- Holds water separated from compressed air at up to 16 bar, and shows its level. Removed by hand.
- Levels count down from the roof of the body's recess.
- Body: 30.8 mm seal bore to 3 mm, for a 28 × 1.5 mm O-ring; M33 × 1.5 female thread from 4.6 to 10.5 mm.
- Inside: vanes 25 mm across at 10 to 13 mm; filter down to 33 mm, which water must not reach; under it a baffle, 22.2 mm across and down to 39.5 mm, which keeps the water below it calm.
- Guard outside: 34.1 mm bore at the top, 32.4 mm at 92 mm; its floor at 97 mm has a 22.6 mm hole. Slots in its front, centred every 9.2 mm from 25.4 to 80.6 mm, show the bowl.
- Drain screw: M9 × 1; its 10.8 mm head has a 1.5 mm O-ring in an 8.5 mm groove, and lands at 101.5 mm. Its knob stops against the bowl at 108 mm.
- Drain cage: M17 × 1 male, lower end at 94.6 mm. A 13.5 mm piston inside lands there.
- Oily air, 0 to 50 °C.
- 50,000 a year.

The water must be seen through a wall that holds 16 bar, so I mould the bowl in clear polycarbonate. Solvents attack it and must be kept away.

The wall is a little over 3 mm thick. Below the O-ring, the weakest ring is the 2.4 mm neck above the thread: 1.6 × 12.9 / 2.4 = 8.6 MPa. The thread carries 1.6 × 745 = 1,190 N.

The spigot is 28.4 mm across, which leaves the O-ring 1.2 mm and squeezes it by 20%. A 20° lead-in lets the ring slip on.

The wall tapers about 1° inside and out, to leave the tool. At the foot, an 11 mm well seals the drain screw's head, and a ledge above it stops the piston. Solid plastic round the well would be 5.5 mm thick and sink, so a ring-shaped groove is cored from below.

Sixty shallow flutes give wet fingers a grip. A raised mark at 43.7 mm shows the highest water level, 4.2 mm below the baffle and behind a slot of the guard. Behind the next slot up, at 34.5 mm, it would still be 1.5 mm short of the filter, but the baffle reaches 5 mm lower: water at that level drowns it, and the whirling air can carry that water into the filter.

The part in build123d (millimetres):

```python
"""Bowl.

Z counts up from the drain screw's lower end; the roof of the body's recess is at z = 114.
ROOF, RECESS and BOWL_END count from the port axis, at z = 125.
"""

from math import radians, tan
from build123d import *

PORT_Z = 125
DRAFT = 0.6
GLAND = 1.2
LEAD_IN, LEAD_ANGLE = 1, 20  # the cone that eases an O-ring into its place, to ISO 3601-2
BOWL_THREAD = (33, 1.5)
DRAIN_THREAD = (9, 1)
ROOF, RECESS = -11, -21.5  # seats of bowl and guard
BOWL_END = -15.6
BOWL_SEAL_D = 30.8
NECK_Z, NECK_OD, BOSS_Z, BOSS_D = 6, 13.4, 11, 22
BOWL_D, GRIP_Z, GRIP_FLUTES, LEVEL_MARK = 32, 50, 60, 70.3
WELL_D = 11
WELL_Z = 12.5
BOWL_FOOT = 19.2
CAGE_Z = 19.4
SUMP_Z = 22.9
CAGE_THREAD = (17, 1)


def lean(height, angle=DRAFT):
    return height * tan(radians(angle))


def profile(points, plane=Plane.XZ):
    """A closed outline; a third number rounds that corner."""
    with BuildSketch(plane) as sketch:
        Polygon(*[p[:2] for p in points], align=None)
        for x, y, radius in (p for p in points if len(p) == 3):
            fillet(sketch.vertices().sort_by_distance((x, y, 0))[0], radius)
    return sketch.sketch


def band(r0, r1, z0, z1):
    return profile([(r0, z0), (r1, z0), (r1, z1), (r0, z1)])


DOWN = (Align.CENTER, Align.CENTER, Align.MAX)
ROOF_Z = PORT_Z + ROOF
BOWL_SPIGOT, BOWL_SHOULDER = BOWL_SEAL_D - 2 * GLAND, ROOF_Z - LEAD_IN - 1.7
BOWL_THREAD_Z = (PORT_Z + RECESS, PORT_Z + BOWL_END - 0.4)

thread, (low, high) = BOWL_THREAD[0] / 2, BOWL_THREAD_Z
outside = lambda z: BOWL_D / 2 - lean(low - z, 1)
with BuildPart() as bowl:
    # The O-ring slips over a lead-in onto the spigot
    spigot = [(BOWL_SPIGOT / 2 - lean(LEAD_IN, LEAD_ANGLE), ROOF_Z, 0.2), (BOWL_SPIGOT / 2, ROOF_Z - LEAD_IN, 1), (BOWL_SPIGOT / 2, BOWL_SHOULDER)]
    revolve(profile([(12.9, ROOF_Z), *spigot, (15.3, BOWL_SHOULDER), (15.3, high + 0.6), (thread, high), (thread, low),
                     (outside(low), low), (outside(BOWL_FOOT), BOWL_FOOT, 3.4), (BOSS_D / 2, BOWL_FOOT), (BOSS_D / 2 - 0.1, BOSS_Z, 0.5), (9.5, BOSS_Z), (9.3, BOSS_Z + 5.5, 0.5),
                     (8, BOSS_Z + 5.5, 0.5), (7.8, BOSS_Z), (NECK_OD / 2, BOSS_Z), (NECK_OD / 2 - 0.1, NECK_Z), (DRAIN_THREAD[0] / 2, NECK_Z), (DRAIN_THREAD[0] / 2, WELL_Z), (WELL_D / 2, WELL_Z),
                     (WELL_D / 2 + lean(CAGE_Z - WELL_Z), CAGE_Z - 1), (WELL_D / 2 + 0.4, CAGE_Z), (CAGE_THREAD[0] / 2, CAGE_Z), (CAGE_THREAD[0] / 2, SUMP_Z),
                     (12.9 - lean(ROOF_Z - SUMP_Z, 1.1), SUMP_Z, 1.5)]))
    # Grip flutes, and the mark of the highest water level
    with Locations((0, 0, GRIP_Z)), PolarLocations(outside(GRIP_Z) + 0.6, GRIP_FLUTES):
        Cylinder(0.8, GRIP_Z - BOWL_FOOT, rotation=(0, 1, 0), align=DOWN, mode=Mode.SUBTRACT)
    mark = band(outside(LEVEL_MARK) - 1, outside(LEVEL_MARK) + 0.2, LEVEL_MARK - 0.5, LEVEL_MARK)
    revolve(mark.rotate(Axis.Z, -98), revolution_arc=30)

result = bowl.part
```
